- Supports the free side of a robot's elbow, and stops it at both ends of its swing.
- Datum: elbow axis J3 and the arm's middle plane; "below" is toward the shoulder.
- Upper arm: flat joint face 59 mm from the middle plane, from about 120 mm below J3 downwards.
- Elbow: ends 66.5 mm from the middle plane, 98 mm across there, with a 40 × 52 × 7 mm bearing flush in that end.
- Two bolt heads on the elbow, 13 mm across, 57 mm from J3 and 58 to 66 mm from the middle plane, must meet 5 mm thick rubber pads just past -51 and +225 degrees. At 0 degrees they stand 24 mm above and 21 mm below J3, on the forearm's side.
- Stop force: 69 N m peak, so 1.2 kN. Bearing load: up to 190 N clear of the stops, and about 1.2 kN against one, since the bolt heads lie level with the bearing.
- Wiring about 22 mm across leaves the upper arm 150 mm below J3 and enters the elbow on its axis.
- A cover closes the outside at 85 mm, with M4 screws 42 mm either side, level with J3 and 120 mm below.
- 1,500 a year.

Bearing, wiring and end stop all meet round J3, and a casting can give each its shape in one piece. I use A356 in a two-part metal mould.

The spigot is 39.97 mm across, so the bearing slides on, and is bored to 33 mm for the wiring. A radius of 3 mm eases the bore's outer mouth. Below J3 a solid lug stands between radii of 50 and 68 mm. Its two flanks are angled so that each bolt head meets its pad squarely, 0.3 degrees past the range. The 1.2 kN then goes straight into the cheek. The bearing pushes back as hard on the spigot, whose 3.5 mm wall carries it at about 6 MPa of shear.

Five M4 screws hold the plate, in deep recesses with 5 mm of metal under the heads. The spigot sets the position, and one dowel in a slot that points at J3 sets the angle. A window lets the wiring out of the arm, into a tray that the cover closes.

The model, in CadQuery:

```python
"""Arm plate.

The origin lies on the shoulder axis J2, in the arm's middle plane; J3 is 250 mm above it, at z = 250.
-x is the front, and the plate lies on the -y side.
"""

import math
import cadquery as cq


def polar(radius, angle, centre=(0, 0)):
    return centre[0] + radius * math.cos(math.radians(angle)), centre[1] + radius * math.sin(math.radians(angle))


def swung(spots, angle, centre):
    """Spots, turned by angle and moved to centre."""
    return [polar(math.hypot(a, b), angle + math.degrees(math.atan2(b, a)), centre) for a, b in spots]


def mirrored(half):
    """The half, then its mirror image in the first coordinate."""
    return [*half, *((-a, *rest) for a, *rest in half[::-1])]


def rounded(corners, radius=0):
    """Nodes (centre, radius; negative where hollow) of a counter-clockwise polygon with filleted corners."""
    nodes = []
    for before, corner, after in zip([corners[-1], *corners], corners, [*corners[1:], corners[0]]):
        r, here = corner[2] if len(corner) > 2 else radius, cq.Vector(*corner[:2])
        back, on = (cq.Vector(*before[:2]) - here).normalized(), (cq.Vector(*after[:2]) - here).normalized()
        turn = on.cross(back).z
        centre = here + (back + on) * (r / abs(turn))
        nodes.append((centre.x, centre.y, math.copysign(r, turn)))
    return nodes


UPPER_ARM = 250
RANGE = {"J3": (-51, 225)}
J3_AT = (0, UPPER_ARM)
DRAFT, MOULD_DRAFT = math.tan(math.radians(1.1)), math.tan(math.radians(2))
STOCK = 1.5  # on cast faces that are machined
CAST_FILLET = 1.6
LEAD_IN = 0.4  # chamfer of seats, spigots and shaft ends
SLIP = 0.03
END_FLOAT = 0.3  # beside a floating bearing
PITCH = {3: 0.5, 4: 0.7}
CLEAR = {4: 4.5}
BEARING = {"6808": (40, 52, 7)}
DOWEL = (4, 10)
LINER_FLARE = 3  # the radius of the bore's mouth

RIM, RIM_WALL = 85, 4
ARM_HALF = 59
FORK_HALF = 68.5
FORK_FLOOR = 130
SPIGOT_END = 59.5
WAIST = [(445.5, 190, -400), (*J3_AT, 49), (-445.5, 190, -400)]
CHEEK = [(-13.5, 98, 37), (13.5, 98, 37), *WAIST]
CHEEK_SCREWS = mirrored([(42, 130), (42, UPPER_ARM)])
FORK = rounded(mirrored([(60, FORK_FLOOR, 25), (FORK_HALF, 182, 60), (FORK_HALF, 330, 5)]))
ARM_SCOOPS, ARM_SCOOP_R = [((-54, 62), 54, 1), ((53, 85), 131, -1)], 68
PLATE_FLOOR, SCREW_SEAT = 74, 64
PLATE_SCREWS = [(0, 71), *mirrored([(33, 88), (20, 124)])]
PLATE_DOWEL = (33, 104)
WINDOW = rounded([(-21, 80), (21, 80), (21, 116), (-21, 116)], 9)
CLAMP_SCREW = (-18, 152)
EARTH_STUD = (24, 142)
J3_STOPS = [(-52, 24), (-53, -21)]
LUG_RADII, LUG_TOP, LUG_OVERRUN, LUG_FLANK = (49.3, 67.3), -60, 0.3, 11.5  # its pads meet the elbow's stop bolts squarely, just past each end of the range
J3_STRIKES = [(math.degrees(math.atan2(z, x)) - end + side * LUG_OVERRUN, side) for (x, z), end, side in zip(J3_STOPS[::-1], RANGE["J3"], (1, -1))]
FRONT_THREAD = 106


def across(y):
    """A workplane at y that looks along -y, with x and z as its coordinates."""
    return cq.Workplane("XZ", origin=(0, y, 0))


def outline(workplane, nodes, grow=0):
    """A wire of arcs round the nodes, joined by their tangents."""
    normals = [math.degrees(math.atan2(q[1] - p[1], q[0] - p[0]) - math.acos((p[2] - q[2]) / math.dist(p[:2], q[:2]))) for p, q in zip(nodes, [*nodes[1:], nodes[0]])]
    for i, ((a, b, r), start, end) in enumerate(zip(nodes, [normals[-1], *normals], normals)):
        sweep = (end - start) % 360 if r >= 0 else -((start - end) % 360)
        first, middle, last = (polar(r + grow, start + sweep * t, (a, b)) for t in (0, 0.5, 1))
        workplane = workplane.lineTo(*first) if i else workplane.moveTo(*first)
        workplane = workplane.threePointArc(middle, last)
    return workplane.close()


def lofted(nodes, *sections):
    """A ruled loft along y through (level, growth) of one outline."""
    return cq.Workplane(obj=cq.Solid.makeLoft([outline(across(y), nodes, grow).val() for y, grow in sections], True))


def tapped(part, face, spots, d, depth):
    """Cuts blind threads, with their pilot drillings, into a face."""
    pilot, drilled = d - PITCH[d], depth + 2.5 * PITCH[d]
    tip = drilled + pilot / 2 / math.tan(math.radians(70))
    thread = (
        cq.Workplane("XZ")
        .polyline([(0, 0), (d / 2, 0), (d / 2, -depth), (pilot / 2, -depth), (pilot / 2, -drilled), (0, -tip)])
        .close()
        .revolve(360, (0, 0, 0), (0, 1, 0))
        .val()
    )
    return part.copyWorkplane(face).pushPoints(spots).cutEach(lambda loc: thread.moved(loc), True)


# cheek, with draft both ways from the parting
parting_growth = (RIM - FORK_HALF) * DRAFT
plate = lofted(CHEEK, (-RIM, 0), (-FORK_HALF, parting_growth), (-ARM_HALF, parting_growth - (FORK_HALF - ARM_HALF) * DRAFT))

# room for the elbow, and for the forearm at both ends of its swing
plate = plate.cut(outline(cq.Workplane("YZ"), FORK).extrude(80, both=True))
for tip, slope, side in ARM_SCOOPS:
    x, z = polar(-30, slope, polar(ARM_SCOOP_R - 1, slope + 90 * side, tip))
    dx, dz = polar(1, slope)
    plate = plate.cut(cq.Workplane(cq.Plane((x, 0, z), (0, 1, 0), (dx, 0, dz))).circle(ARM_SCOOP_R - 1).extrude(190))

# bearing spigot: the inner ring slides on it, and stays clear of the shoulder
bore, _, width = BEARING["6808"]
spigot_r, shoulder_r = (bore - SLIP) / 2, 43 / 2
shoulder_y = -SPIGOT_END - width - END_FLOAT
plate = plate.union(
    cq.Workplane("XY", origin=(0, 0, UPPER_ARM))
    .polyline([
        (0, -FORK_HALF - 1), (shoulder_r, -FORK_HALF - 1), (shoulder_r, shoulder_y), (spigot_r, shoulder_y),
        (spigot_r, -SPIGOT_END - LEAD_IN), (spigot_r - LEAD_IN, -SPIGOT_END), (0, -SPIGOT_END),
    ])
    .close()
    .revolve(360, (0, 0, 0), (0, 1, 0))
)

# stop lug
flanks = [swung([(radius, side * LUG_FLANK) for radius in LUG_RADII[::side]], angle, J3_AT) for angle, side in J3_STRIKES]
plate = plate.union(lofted(rounded(flanks[0] + flanks[1], 0.8), (-FORK_HALF, (LUG_TOP + FORK_HALF) * MOULD_DRAFT), (LUG_TOP, 0)))

# the cast pocket under the side cover, less the bosses of its screws
mouth = RIM + STOCK + 1
deep = mouth - PLATE_FLOOR
screw_boss = cq.Solid.makeCone(4.5 + deep * MOULD_DRAFT, 4.5, deep)
room = (
    lofted(CHEEK, (-PLATE_FLOOR, -RIM_WALL - deep * MOULD_DRAFT), (-mouth, -RIM_WALL))
    .faces(">Y").edges().fillet(CAST_FILLET)
    .copyWorkplane(across(-PLATE_FLOOR))
    .pushPoints([*CHEEK_SCREWS, (-44.5, FRONT_THREAD)])
    .cutEach(lambda loc: screw_boss.moved(loc), True)
)
plate = plate.cut(room)

# cast window that narrows toward the parting
plate = plate.cut(lofted(WINDOW, *((y, abs(y + FORK_HALF) * MOULD_DRAFT) for y in (-80, -FORK_HALF, -50))))

# harness bore, with a radius where the harness turns into the cover's room
bore_r = 33 / 2
flare_centre = (bore_r + LINER_FLARE, -PLATE_FLOOR + LINER_FLARE)
plate = plate.cut(
    cq.Workplane("XY", origin=(0, 0, UPPER_ARM))
    .moveTo(0, -PLATE_FLOOR)
    .lineTo(bore_r + LINER_FLARE, -PLATE_FLOOR)
    .threePointArc(polar(LINER_FLARE, 225, flare_centre), (bore_r, -PLATE_FLOOR + LINER_FLARE))
    .lineTo(bore_r, -SPIGOT_END - LEAD_IN)
    .lineTo(bore_r + LEAD_IN, -SPIGOT_END)
    .lineTo(0, -SPIGOT_END)
    .close()
    .revolve(360, (0, 0, 0), (0, 1, 0))
)

# dowel slot that points at the joint's axis
slot_angle = math.degrees(math.atan2(J3_AT[1] - PLATE_DOWEL[1], J3_AT[0] - PLATE_DOWEL[0]))
slot_width = DOWEL[0] + 0.04
plate = plate.cut(across(-ARM_HALF).pushPoints([PLATE_DOWEL]).slot2D(2 + slot_width, slot_width, slot_angle).extrude(6))

# screws and their seats
plate = (
    plate.copyWorkplane(across(-PLATE_FLOOR))
    .pushPoints(PLATE_SCREWS)
    .cboreHole(CLEAR[4], 8, PLATE_FLOOR - SCREW_SEAT)
)

# threads: harness clamp, earth stud, cover screws, front accessory
plate = tapped(plate, across(-PLATE_FLOOR), [CLAMP_SCREW], 3, 6.5)
plate = tapped(plate, across(-PLATE_FLOOR), [EARTH_STUD], 4, 7.5)
plate = tapped(plate, across(-RIM), CHEEK_SCREWS, 4, 9)
plate = tapped(plate, cq.Workplane("ZY", origin=(-51.5, 0, 0)), [(FRONT_THREAD, -77)], 4, 7)

result = plate
```
